- Carries a toy quadcopter's propeller on its steel shaft, and lets the owner change the propeller by hand and with one screw.
- Heights are from the ground, on the rotor axis.
- Shaft: ground to 1.96 mm up to 35.2, then a 1.8 mm tip to 38.4, cross-knurled to 1.92 mm.
- Bush below: top face at 32.2; the rotor needs 0.15 mm of end play above it.
- Propeller: nylon, slipped on from above. Its sleeve is 5.2 mm outside and starts at 34.2; its hub, 8.6 mm across, starts at 42.7. The hub's inner floor comes to rest at 44.2.
- Screw: 1.4 × 5 mm tapping, right-handed for both directions of rotation, head seated at 45.4.
- Load: 5.7 mN m in either direction, 0.6 N upward.
- 120,000 a year.

A right-handed screw would loosen on half of the rotors if it carried torque. So the drive goes through two flats, 2.9 mm apart, from height 40 to the top, and the screw only holds the propeller down. A 0.5 mm cone at the top centres the hub as the screw pulls it on.

The body is 3.7 mm across at the foot with 0.6° of draft, which leaves the propeller's sleeve a wall of about 0.7 mm. The flats start above the shaft's end, so they do not thin the wall round the press fit.

The bore is 1.92 mm on the ground journal, for true running, and 1.76 mm on the knurled tip, for grip. The foot stands at 32.35 and leaves the 0.15 mm of play.

The screw forms its own thread in a 1.1 mm hole and bites 3.8 mm. Acetal is tough enough for that thread and for the press fit. It is moulded standing, with a core pin for the shaft's seat.

The part in CadQuery (millimetres):

```python
"""Propeller adapter. Centred on the shaft's journal and pressed on its knurled tip, which carries lift and torque.
The propeller's screw carries no torque, and forms its own tight thread here, so one hand of screw serves all four."""

import math
import cadquery as cq

BORE_DRAFT = 0.6
SMALL_PILOT_D = 1.1
BUSH_L = 2
UPPER_BUSH_Z = 30.2
END_PLAY = 0.15  # set with a feeler gauge as the adapter is pressed on; heights are as in flight, when lift holds the rotor up and all the play lies under the adapter
SHAFT_D = 1.96
SHAFT_Z = (19.4, 38.4)
SHAFT_TIP_D, SHAFT_TIP_Z, SHAFT_STEP_L = 1.8, 35.4, 0.2  # set down so that its cross knurl, pitch 0.3 and 1.92 over the teeth, passes the bushes
TIGHT = 0.04
ADAPTER_D, ADAPTER_Z, ADAPTER_CONE = 3.7, (UPPER_BUSH_Z + BUSH_L + END_PLAY, 44.2), 0.5
ADAPTER_FLATS = 2.9
ADAPTER_FLATS_Z = 40
ADAPTER_PILOT_Z = 39.4


def adapter_body(play=0.0):
    """The adapter's outside, or with play the propeller's socket: two flats drive it, and the cone at the top centres it under the screw."""
    low, high = ADAPTER_Z
    slope, r = math.tan(math.radians(BORE_DRAFT)), (ADAPTER_D + play) / 2
    top, flat = r - slope * (high - low), (ADAPTER_FLATS + play) / 2
    body = (
        cq.Workplane("XZ")
        .polyline([(0, low), (r, low), (top, high - ADAPTER_CONE - play / 2), (top - ADAPTER_CONE - play / 2, high), (0, high)])
        .close()
        .revolve(360, (0, 0, 0), (0, 1, 0))
    )
    for way in (1, -1):
        cut = [(r, ADAPTER_FLATS_Z - 0.4 + play), (flat, ADAPTER_FLATS_Z + play), (flat - slope * (high - ADAPTER_FLATS_Z), high), (r, high)]
        body = body.cut(cq.Workplane("XZ").polyline([(way * x, z) for x, z in cut]).close().extrude(r, both=True))
    return body


low, high = ADAPTER_Z
bore, grip, end = (SHAFT_D - TIGHT) / 2, (SHAFT_TIP_D - TIGHT) / 2, SHAFT_Z[1] + 0.3
socket = (
    cq.Workplane("XZ")
    .polyline([(0, low), (bore + 0.3, low), (bore, low + 0.3), (bore, SHAFT_TIP_Z), (grip, SHAFT_TIP_Z + SHAFT_STEP_L), (grip, end), (0, end)])
    .close()
    .revolve(360, (0, 0, 0), (0, 1, 0))
)
pilot = cq.Workplane("XY", origin=(0, 0, ADAPTER_PILOT_Z)).circle(SMALL_PILOT_D / 2).extrude(high - ADAPTER_PILOT_Z)
adapter = adapter_body().cut(socket).cut(pilot)

result = adapter
```
